Design the rear housing half of a rotary vane actuator, 5,000 a year. In mm, z runs forward from the chamber's middle; angles start at the stopper. The chamber is 26.5 across to z -10.25, with 1.5 corners. The front half, 42 across, starts at z -0.25; its 30 bore ends at 3.75, where the seals have a 0.3 ridge. Along the shaft sit a rubber collar (11 to 10.2 across, to z -10.75), a 7.5×1.5 O-ring, a 10 back-up ring and, from z -13.15, a 6×10×3 bearing. A 36 circle carries M4 screws with 5.5×4 heads (60, 180, 300°), M3 screws (0, 120, 240°) and a 2.5×10 dowel (150°). Heads stay below the rear face, z -15.75; a 14×1.5 boss stands on it. Stopper pegs (Ø3.1) reach z -11.8 at x 9.5, y ±3. Two M5 side fittings with Ø10 gaskets feed between ±18° and ±38°. Proof: 10.5 bar.

Chamber, gland, bearing seat and joint must share one axis, so I turn them from the open side of a 6061-T6 bar, then mill the rest and anodise.

A 29.97 mm spigot centres the halves. Its tip touches 0.08 mm before the outer faces do, which closes the split at the bore. A groove 28.5 mm across and 1.4 wide takes a 1 mm O-ring at 25 % squeeze. The bore flares 0.3 mm at the mouth to match the seals' ridge.

The bearing stops against a 1.1 mm lip; an undercut clears its corner. Six notches, 8 mm wide and 4.5 deep, sink the screw heads and open through the rim, since the circle lies only 3 mm inside it.

The ports stand at ±25°, clear of stopper and parked vane. Each has a 10.5 mm spot face, M5 thread and 1.5 mm air hole. The tap drill's hole stops about 0.55 mm short of the bore, the thinnest wall round the chamber. I mill its floor flat, since an ordinary 118° drill point is 1.26 mm long and would break through and widen the air hole.

The part in build123d (millimetres):

```python
"""Rear body."""

import math
from build123d import *

BODY_D = 42
BODY_L = 29
FRONT_L = 13.5
RIM_CHAMFER = 0.5
SEAM_CHAMFER = 0.2
BOSS_D = 14
BOSS_PLAY = 0.02  # pilot boss 14 h9
REAR_BOSS_H = 1.5
BOSS_CHAMFER = 0.3
SHAFT_HOLE_D = 6.5
EDGE_BREAK, HOLE_BREAK = 0.2, 0.1
LEAD_IN = 0.3
HOLE_CIRCLE_D = 36
HOLES = 6
SCREW_HOLE_D = 4.2
MOUNT_HOLE_D = 3.4  # ISO 273 clearance for M3
NOTCH_W = 8
NOTCH_DEPTH = 4.5
PORT_D, PORT_PITCH = 5, 0.8  # M5 x 0.8 for a gasketed air fitting
PORT_ANGLE = 25
PORT_FROM_REAR = 9.5
SPOT_D = 10.5
SPOT_DEPTH = 0.8
PORT_MOUTH_D = 5.2
PORT_THREAD_L = 4  # of full thread, for the fitting's stud
PORT_RUN_OUT = 1.5  # pitches for the bottoming tap's lead, and as many again of plain hole under it
ORIFICE_D = 1.5
BORE_D = 26.5
CHAMBER_L = 20.5
CHAMBER_CORNER = 1.5
FRONT_WALL = 3
FLARE, FLARE_L = 0.3, 1.5
SPIGOT_D, SPIGOT_H = 30, 4
SPIGOT_PLAY = 0.03
SEAM_GAP = 0.08  # the outer faces stand off by this, so that the tip always closes first
JOINT_GROOVE_D, JOINT_GROOVE_W = 28.5, 1.4  # squeezes the cord by 25 %, 74 % full
JOINT_GROOVE_FROM_TIP = 1
DOWEL_D = 2.5
DOWEL_SUNK = 4
DOWEL_ANGLE = 150
DOWEL_PRESS = 0.01
DOWEL_DRILL_D, DOWEL_ROOM = 2.3, 0.6  # the drill before the reamer; spare depth at each end
LEAD_IN_L = 0.5  # length of a lead-in that rubber passes
GLAND_D = 10.1  # squeezes the cord by 13 %
GLAND_L = 1.9  # from the collar to the back-up ring, 72 % full
BACKUP_T = 0.5
BEARING_D, BEARING_W = 10, 3  # MR106ZZ
SEAT_PRESS = 0.01  # seat 10 N7
RELIEF_D, RELIEF_DEPTH = 8.8, 0.2  # the seat's shoulder bears on the outer ring only
UNDERCUT_D, UNDERCUT_W = 10.4, 0.6  # takes the tool's radius out of the seat's corner, so that the ring goes home
WING_AT = 9.5  # x of the stopper's peg holes, from the axis
PEG_HOLE_D, PEG_HOLE_DEPTH, PEG_SPAN = 3.3, 2.2, 6
BODY_R = BODY_D / 2
BORE_R = BORE_D / 2
HOLE_R = HOLE_CIRCLE_D / 2
WALL_Z = CHAMBER_L / 2
FRONT_Z = WALL_Z + FRONT_WALL
REAR_Z = FRONT_Z - BODY_L
JOINT_Z = FRONT_Z - FRONT_L
SEAM_Z, SPLIT_Z = JOINT_Z - SEAM_GAP, JOINT_Z + SPIGOT_H
JOINT_GROOVE_Z = SPLIT_Z - JOINT_GROOVE_FROM_TIP - JOINT_GROOVE_W
COLLAR_Z = WALL_Z + LEAD_IN_L
BACKUP_Z = COLLAR_Z + GLAND_L
BEARING_Z = BACKUP_Z + BACKUP_T
SEAT_Z = BEARING_Z + BEARING_W
NOTCH_Z = REAR_Z + NOTCH_DEPTH
PORT_Z = REAR_Z + PORT_FROM_REAR
PORT_TAP_L = PORT_THREAD_L + PORT_RUN_OUT * PORT_PITCH
PORT_DRILL_L = PORT_TAP_L + PORT_RUN_OUT * PORT_PITCH
SPOT_R = BODY_R - SPOT_DEPTH
REAR_END = REAR_BOSS_H - REAR_Z
GLAND_R = GLAND_D / 2
MOUTH_R = GLAND_R + LEAD_IN
PILOT_R = (BOSS_D - BOSS_PLAY) / 2
SEAT_R = (BEARING_D - SEAT_PRESS) / 2
SPIGOT_R = (SPIGOT_D - SPIGOT_PLAY) / 2
HOLE_ANGLES = [360 / HOLES * i for i in range(HOLES)]
MOUNT_ANGLES, SCREW_ANGLES = HOLE_ANGLES[::2], HOLE_ANGLES[1::2]
PEGS = [(WING_AT, PEG_SPAN / 2), (WING_AT, -PEG_SPAN / 2)]
DOWEL_AT = (HOLE_R * math.cos(math.radians(DOWEL_ANGLE)), HOLE_R * math.sin(math.radians(DOWEL_ANGLE)))
LOW = (Align.CENTER, Align.CENTER, Align.MIN)
HIGH = (Align.CENTER, Align.CENTER, Align.MAX)


def polar(radius, angle):
    return radius * math.cos(math.radians(angle)), radius * math.sin(math.radians(angle))


def half_section(points, side=1):
    """A closed outline of (radius, z) points; side -1 turns it toward the rear."""
    with BuildSketch(Plane.XZ) as section:
        with BuildLine():
            Polyline([(r, side * z) for r, z in points], close=True)
        make_face()
    return section.sketch


def chamber_section(start, grow=0, flare=FLARE, y=0):
    """The chamber's section from the radius start outward, grown by an even amount, in the plane at y."""
    r, z = math.sqrt((BORE_R + grow) ** 2 - y**2), WALL_Z + grow
    ridge = [(r, SPLIT_Z - FLARE_L), (r + flare, SPLIT_Z), (r, SPLIT_Z + FLARE_L)] if flare else []
    with BuildSketch(Plane.XZ.offset(-y)) as section:
        Polygon((start, -z), (r, -z), *ridge, (r, z), (start, z), align=None)
        fillet(section.vertices().filter_by(lambda v: v.X > start + 1 and abs(v.Y) > z - 1), CHAMBER_CORNER + grow)
    return section.sketch


def exit_profile(end):
    """A shaft exit from the end wall outward: mouth, gland, bearing seat, undercut, relief, shaft hole."""
    hole, undercut = SHAFT_HOLE_D / 2, UNDERCUT_D / 2
    return [(MOUTH_R, WALL_Z), (GLAND_R, COLLAR_Z), (GLAND_R, BEARING_Z), (SEAT_R, BEARING_Z + LEAD_IN),
            (SEAT_R, SEAT_Z - UNDERCUT_W), (undercut, SEAT_Z - UNDERCUT_W), (undercut, SEAT_Z),
            (RELIEF_D / 2, SEAT_Z), (RELIEF_D / 2, SEAT_Z + RELIEF_DEPTH), (hole, SEAT_Z + RELIEF_DEPTH), (hole, end - EDGE_BREAK), (hole + EDGE_BREAK, end)]


def face_profile(end, boss_h):
    """The outside of a half from its boss to its rim."""
    face = end - boss_h
    return [(PILOT_R - BOSS_CHAMFER, end), (PILOT_R, end - BOSS_CHAMFER), (PILOT_R, face), (BODY_R - RIM_CHAMFER, face), (BODY_R, face - RIM_CHAMFER)]


def spigot_profile():
    """The rear half's joint from the rim inward: seam, pilot, lead-in, tip."""
    return [(BODY_R, SEAM_Z - SEAM_CHAMFER), (BODY_R - SEAM_CHAMFER, SEAM_Z), (SPIGOT_R, SEAM_Z), (SPIGOT_R, SPLIT_Z - LEAD_IN_L), (SPIGOT_R - LEAD_IN, SPLIT_Z)]


outside = [(r, -z) for r, z in exit_profile(REAR_END) + face_profile(REAR_END, REAR_BOSS_H)]
with BuildPart() as body:
    revolve(half_section(outside + spigot_profile() + [(MOUTH_R, SPLIT_Z)]), Axis.Z)
    revolve(chamber_section(0), Axis.Z, mode=Mode.SUBTRACT)
    # Groove for the joint O-ring
    with BuildSketch(Plane.XY.offset(JOINT_GROOVE_Z)):
        Circle(BODY_R)
        Circle(JOINT_GROOVE_D / 2, mode=Mode.SUBTRACT)
    extrude(amount=JOINT_GROOVE_W, mode=Mode.SUBTRACT)
    # Notches for the screw heads, open through the rim
    with BuildSketch(Plane.XY.offset(NOTCH_Z)):
        with PolarLocations(HOLE_R + NOTCH_W / 2, HOLES):
            SlotCenterToCenter(NOTCH_W, NOTCH_W)
    extrude(amount=-NOTCH_DEPTH, mode=Mode.SUBTRACT)
    # Holes for the body screws and the mounting screws
    for angles, d in ((SCREW_ANGLES, SCREW_HOLE_D), (MOUNT_ANGLES, MOUNT_HOLE_D)):
        with Locations([Plane((*polar(HOLE_R, a), NOTCH_Z), z_dir=(0, 0, -1)) for a in angles]):
            CounterSinkHole(d / 2, d / 2 + HOLE_BREAK, JOINT_Z - NOTCH_Z, 90)
    # Holes for the stopper's pegs
    with Locations([(x, y, -WALL_Z) for x, y in PEGS]):
        CounterSinkHole(PEG_HOLE_D / 2, PEG_HOLE_D / 2 + HOLE_BREAK, PEG_HOLE_DEPTH, 90)
    # Reamed hole for the dowel
    with Locations((*DOWEL_AT, SEAM_Z)):
        r = (DOWEL_D - DOWEL_PRESS) / 2
        CounterSinkHole(r, r + LEAD_IN, DOWEL_SUNK, 90)
        Hole(DOWEL_DRILL_D / 2, DOWEL_SUNK + DOWEL_ROOM)
    # Ports: spot face, thread, tap drill, air hole
    with Locations([Plane((*polar(SPOT_R, a), PORT_Z), z_dir=(*polar(1, a), 0)) for a in (PORT_ANGLE, -PORT_ANGLE)]):
        Cylinder(SPOT_D / 2, 2 * SPOT_DEPTH, align=LOW, mode=Mode.SUBTRACT)
        CounterSinkHole(PORT_D / 2, PORT_MOUTH_D / 2, PORT_TAP_L, 90)
        Cylinder((PORT_D - PORT_PITCH) / 2, PORT_DRILL_L, align=HIGH, mode=Mode.SUBTRACT)
        Cylinder(ORIFICE_D / 2, SPOT_R - BORE_R + 1, align=HIGH, mode=Mode.SUBTRACT)

result = body.part
```
